- Ends a lid's opening at 100° by landing on a fixed hinge arm.
- Datum: the hinge axis, with the lid shut; y rearward, z up. The part moves with the lid.
- It joins two steel lugs on the lid, whose inner faces are 6 apart. They reach to z 13 and y 9.5; the lid's cover lies close outside them.
- Between the lugs stands the arm, 3 thick. Its top edge is at z 7, its straight rear edge at y 7, and the corner between is rounded about the axis.
- Friction washers of Ø16 sit on the axis, on both sides of the arm.
- Load: someone pushes the open lid, 7.5 N·m at each hinge.
- Wanted: 4,000 a year, two for each lid.

A block that fills the 6 mm between the lugs can be welded along both sides, and ties them together. It is cut by laser from 6 mm mild steel, which welds easily, so the sheet's thickness sets the fit and no face needs machining.

The underside lies at z 8.6. That clears the arm's head by 1.6 and the washers, of radius 8, by 0.6.

Behind y 5 the underside is slanted by 10°. When the lid has turned 100°, this face stands upright and lies flat on the arm's rear edge, from 6.3 to 10.9 below the axis. With a mean lever of 8.6, the load is 7,500 / 8.6 = 870 N. Spread over 4.6 x 3 mm, that is about 63 MPa, so neither part dents.

Top and rear end level with the lugs.

CAD program (FreeCAD, mm):

```python
"""Lid stop. Between two lugs. Its slanted face lands on the back of the hinge arm."""

import FreeCAD as App
import Part
from FreeCAD import Vector
from math import cos, radians, sin

OPEN = 100
ARM_R = 7
LUG_BACK = 9.5
LUG_TOP = 13
STOP_T = 6

land = [(y, (ARM_R - y * cos(radians(OPEN))) / sin(radians(OPEN))) for y in (5, LUG_BACK)]
clear = ARM_R + 1.6
outline = [(-10, clear), (4, clear), *land, (LUG_BACK, LUG_TOP), (-10, LUG_TOP)]
points = [Vector(-STOP_T / 2, y, z) for y, z in outline]
face = Part.Face(Part.makePolygon(points + points[:1]))

result = face.extrude(Vector(STOP_T, 0, 0))
Part.show(result)
```
